We need the visible lower leg of a small walking toy, 600,000 a year. Take the upper knee axis as datum; the floor is 42 mm below it when the leg stands.

Two links carry the leg. Each is 5.4 mm high and ends in a fork, 5.4 mm wide inside, crossed by a 3 mm bar. The second bar lies 13.5 mm straight below the first. Each bar has two flats, 1.8 mm apart, tilted 20° further down than its link. The links swing between 1° up and 31° down while the leg stays upright. A child must fit them without tools, and they must not come off in play.

A separate toe goes on below. Its hexagonal socket is 2.32 mm across flats and 3.5 mm deep. The mouth lies 32.2 mm below the datum and 3.6 mm outward, and faces outward and 20° up.

A foot carries 1 N in walking, and 2.8 N if the robot is set down on one leg.

The links must go on by hand and then stay on, so the flats do the locking. Each bar enters a 1.9 mm throat between two hooks, which the 1.8 mm flats pass only when the link points 40° up. In use the link is at least 39° away from that. The bar then measures about 2.9 mm across the throat and can't leave.

At 600,000 a year the shell is moulded in ABS, with a 1.5 mm wall and an open back. The hooks' barbs are undercut from behind, so a 5 mm wide window in front of each lets the cavity's steel reach in and form them without a slide. The block that carries the hooks is 4.8 mm wide, to enter the 5.4 mm fork.

The face is crowned to a 16 mm radius, and the cheeks close toward the toe. A round 2.4 mm peg, 3 mm long, is gripped by the flats of the toe's 2.32 mm socket. A notch at the tip takes the toe's front.

CAD program (CadQuery, mm):

```python
"""Leg shell."""

import cadquery as cq
from math import asin, cos, degrees, radians, sin, tan

WALL = 1.5
PEG = 2.4
RUN, CLOSE = 0.2, 0.1  # play where one moulding turns in another, and in the bearings and guides that set the gait
HIP_Z = 54
LINK_GAP = 13.5
LINK, LINK_HIGH, BAR = 23.5, 5.4, 3.0
THROW, TAIL, DROOP = 3, 11, 15  # crank throw, lever behind the hip, slope of the links at mid-stroke
STROKE = degrees(asin(THROW / TAIL))
KNEE_Z = HIP_Z - LINK * sin(radians(DROOP + STROKE))  # upper knee of a standing leg
SHELL_LEAN = 20  # the windows and clips of a leg shell look up by this angle
SHELL_RIDGE = [(-12, 49), (-3, 51.1), (2.5, 50.2), (7, 47.3), (10.2, 42.6), (12.5, 36), (13.5, 28), (13.3, 19), (12, 10.5), (9.4, 4), (4.5, -3)]  # out from the knee, up from the toe
SHELL_BACK = [(-2.5, 54), (-3.3, 48.3), (-7.6, 46.5), (-9.4, 44.7), (-9.7, 41.9), (-3.3, 15), (-0.7, 4.4)]
SHELL_SIDE = [(-13, 9.9), (14, 9.5), (44, 4.6)]  # half widths down the leg
SHELL_CROWN = 16  # radius across the face
TOE, TOE_R = (4.5, 5.5), 5.5
GROOVE_AT = 26.4
TOE_PEG_AT = 31.5
TOE_NOTCH_AT = 37.6
WINDOW = 5
KEY_FLATS = 1.8
Y = cq.Vector(0, 1, 0)
Z = cq.Vector(0, 0, 1)


def polar(r, angle):
    return r * cos(radians(angle)), r * sin(radians(angle))


def rib(x0, x1, y0, y1, z0, z1, draft=0):
    """A block that narrows by the draft from z0 to z1."""
    less = abs(z1 - z0) * tan(radians(draft))
    return (
        cq.Workplane("XY", origin=((x0 + x1) / 2, (y0 + y1) / 2, z0))
        .rect(x1 - x0, y1 - y0)
        .workplane(offset=z1 - z0)
        .rect(x1 - x0 - 2 * less, y1 - y0 - 2 * less)
        .loft(ruled=True)
    )


def leaning(out, up):
    """A point of the leg's side view in the shell's own axes: x runs down the leg, z out through the windows."""
    a, up = radians(SHELL_LEAN), up - KNEE_Z
    return out * sin(a) - up * cos(a), out * cos(a) + up * sin(a)


KNEES = [leaning(0, KNEE_Z), leaning(0, KNEE_Z - LINK_GAP)]


def shell_crown(depth):
    """All that lies behind the leg's crowned face, so far under its surface."""
    ridge = cq.Edge.makeSpline([cq.Vector(x, 0, z) for x, z in (leaning(*p) for p in SHELL_RIDGE)])
    sections = []
    for y in (-11, 0, 11):
        sink = depth + y * y / (2 * SHELL_CROWN)
        points = [ridge.positionAt(k / 16) + ridge.tangentAt(k / 16).cross(Y * -1) * sink + Y * y for k in range(17)]
        first, last = cq.Vector(points[0].x, y, -25), cq.Vector(points[-1].x, y, -25)
        sections.append(cq.Wire.assembleEdges([
            cq.Edge.makeSpline(points, parameters=list(range(17))),
            cq.Edge.makeLine(points[-1], last),
            cq.Edge.makeLine(last, first),
            cq.Edge.makeLine(first, points[0]),
        ]))
    return cq.Workplane(obj=cq.Solid.makeLoft(sections))


def shell_sides(depth, levels=((-17, 0.2), (13, -0.35))):
    """All that lies between the leg's cheeks, which close toward the toe and carry the draft."""
    sections = []
    for z, more in levels:
        left, right = ([(x, side * (w + more - depth)) for x, w in SHELL_SIDE] for side in (1, -1))
        sections.append(
            cq.Workplane("XY", origin=(0, 0, z))
            .moveTo(*left[0])
            .threePointArc(left[1], left[2])
            .lineTo(*right[2])
            .threePointArc(right[1], right[0])
            .close()
            .val()
        )
    return cq.Workplane(obj=cq.Solid.makeLoft(sections, True))


def shell_body(depth):
    return shell_crown(depth).intersect(shell_sides(depth))


def toe_point(angle, r):
    out, up = polar(r, angle)
    return leaning(TOE[0] + out, TOE[1] + up)


HOOK_TOP, THROAT = 4, (KEY_FLATS + CLOSE) / 2


def clip_window(x, z):
    """The steel that comes in through a window and forms the barbs of the clip below it."""
    mouth = (BAR + RUN) / 2
    hook = [(mouth - 0.02, -0.5), (1.3, -1), (THROAT, -1.3)]
    outline = [(x - 3.2, z + 16), (x - 2.75, z + HOOK_TOP), (x - mouth, z + HOOK_TOP), *[(x - a, z + b) for a, b in hook], *[(x + a, z + b) for a, b in hook[::-1]], (x + mouth, z + 2), (x + mouth + 0.3, z + 16)]
    prism = cq.Workplane("XZ", origin=(0, 4, 0)).polyline(outline).close().extrude(8)
    return prism.intersect(rib(x - 5, x + 5, -WINDOW / 2, WINDOW / 2, z - 2, z + 16, draft=-0.6))


def shell_side_view():
    """The edge of the open back, and the cheeks' round ends."""
    back, rim = [leaning(*p) for p in SHELL_BACK], TOE_R - 1.1
    return (
        cq.Workplane("XZ", origin=(0, 12, 0))
        .moveTo(*leaning(20, 60))
        .lineTo(*back[0])
        .lineTo(*back[1])
        .lineTo(*back[2])
        .threePointArc(back[3], back[4])
        .spline([back[5], toe_point(197, rim)], includeCurrent=True)
        .threePointArc(toe_point(260, rim), toe_point(320, rim))
        .lineTo(*leaning(20, 12))
        .close()
    )


shell = shell_body(0).intersect(shell_side_view().extrude(24)).cut(shell_body(WALL))

groove = rib(GROOVE_AT - 0.8, GROOVE_AT + 0.8, -14, 14, -15, 8, draft=-1.8)
strip = rib(-14, KNEES[1][0], -WINDOW / 2 + 0.1, WINDOW / 2 - 0.1, -2, 13)
shell = shell.cut(groove.cut(shell_body(0.55))).cut(strip.cut(shell_crown(0.3)))

# notch for the toe
notch = (
    cq.Workplane("XY", origin=(TOE_NOTCH_AT + 4, 0, -12))
    .rect(10, 16)
    .extrude(14)
    .cut(cq.Workplane("XY", origin=(TOE_NOTCH_AT - 9, 0, -12)).circle(9.6).extrude(14))
)
shell = shell.cut(notch.intersect(shell_sides(WALL)))

mid_wall = shell_crown(WALL / 2)
for x, z in KNEES:  # three walls behind each window carry two hooks for the link's bar
    seat = z + LINK_HIGH / 2 + 0.1
    walls = rib(x - 2.7, x + 2.7, -3.7, 3.7, seat, 12, draft=-2).cut(
        rib(x - 6, x, -WINDOW / 2, WINDOW / 2, z + HOOK_TOP, 13, draft=0.6)
    )
    shell = shell.union(walls.intersect(mid_wall))
    shell = shell.union(rib(x - 2.7, x + 2.7, -WINDOW / 2 + 0.1, WINDOW / 2 - 0.1, seat, z - 2.4, draft=0.6))
    shell = shell.cut(clip_window(x, z))
    # throat and lead-in
    throat = (
        cq.Workplane("XZ", origin=(x, 3, z))
        .polyline([(-THROAT, -1), (-THROAT, -2), (-THROAT - 0.5, -2.5), (THROAT + 0.5, -2.5), (THROAT, -2), (THROAT, -1)])
        .close()
        .extrude(6)
    )
    shell = shell.cut(throat)

# peg for the toe
shell = shell.union(cq.Workplane("XY", origin=(TOE_PEG_AT, 0, -10.6)).circle(PEG / 2).extrude(3))
root = cq.Solid.makeCone(PEG / 2, PEG / 2 + 11 * tan(radians(1)), 11, cq.Vector(TOE_PEG_AT, 0, -7.6), Z)
shell = shell.union(cq.Workplane(obj=root).intersect(mid_wall))

result = shell
```
